- One of six posts that hold the lid on a drone's electronics box and keep its loose walls trapped.
- Datum: the post's axis, on the deck's upper face. The deck is 3 mm thick and the lid 2.5 mm; both have a 4.5 mm hole on the axis for an M4 × 10 button screw.
- The walls are 79 mm high between deck and lid. The nearest one has its inner face 4.5 mm from the axis.
- Loads are light: handling of the lid, and vibration in flight.
- The lid comes off for repairs, so its thread is used again and again.
- 720 a year.

The post has to match the walls' height, so that the lid bears on both and the walls can't rattle. That makes it 79 mm long.

The wall is 4.5 mm from the axis. A diameter of 8 mm leaves 0.5 mm free beside it and 2 mm of metal round an M4 thread. It is a standard bar size, so the outside needs no turning: the lathe faces the bar, chamfers it by 0.3 mm, drills and taps it.

I use 6061-T6, light and easily threaded. Each end has 9 mm of full thread. A 10 mm screw reaches 7 mm in through the deck and 7.5 mm through the lid, nearly two diameters, which suits a soft thread that is opened often. Both ends are alike, so the post fits either way up. It is anodised.

The part in OpenSCAD (millimetres):

```openscad
// Box post.

$fn = 96;

PITCH = 0.7;  // M4
THREAD_L = 9;
BOX_H = 79;
BOX_POST_D = 8;

d = BOX_POST_D;
length = BOX_H;
m = 4;

c = 0.3;
eps = 0.01;


module drill(d, depth) {
    translate([0, 0, -eps])
        cylinder(d = d, h = depth + eps);
}

// A blind thread, with three pitches of tap drill under it.
module tap(m, depth) {
    drill(m, depth);
    drill(m - PITCH, depth + 3 * PITCH);
}


difference() {
    rotate_extrude()
        polygon([
            [0, 0],
            [d / 2 - c, 0],
            [d / 2, c],
            [d / 2, length - c],
            [d / 2 - c, length],
            [0, length]
        ]);
    tap(m, THREAD_L);
    translate([0, 0, length])
        mirror([0, 0, 1])
            tap(m, THREAD_L);
}
```
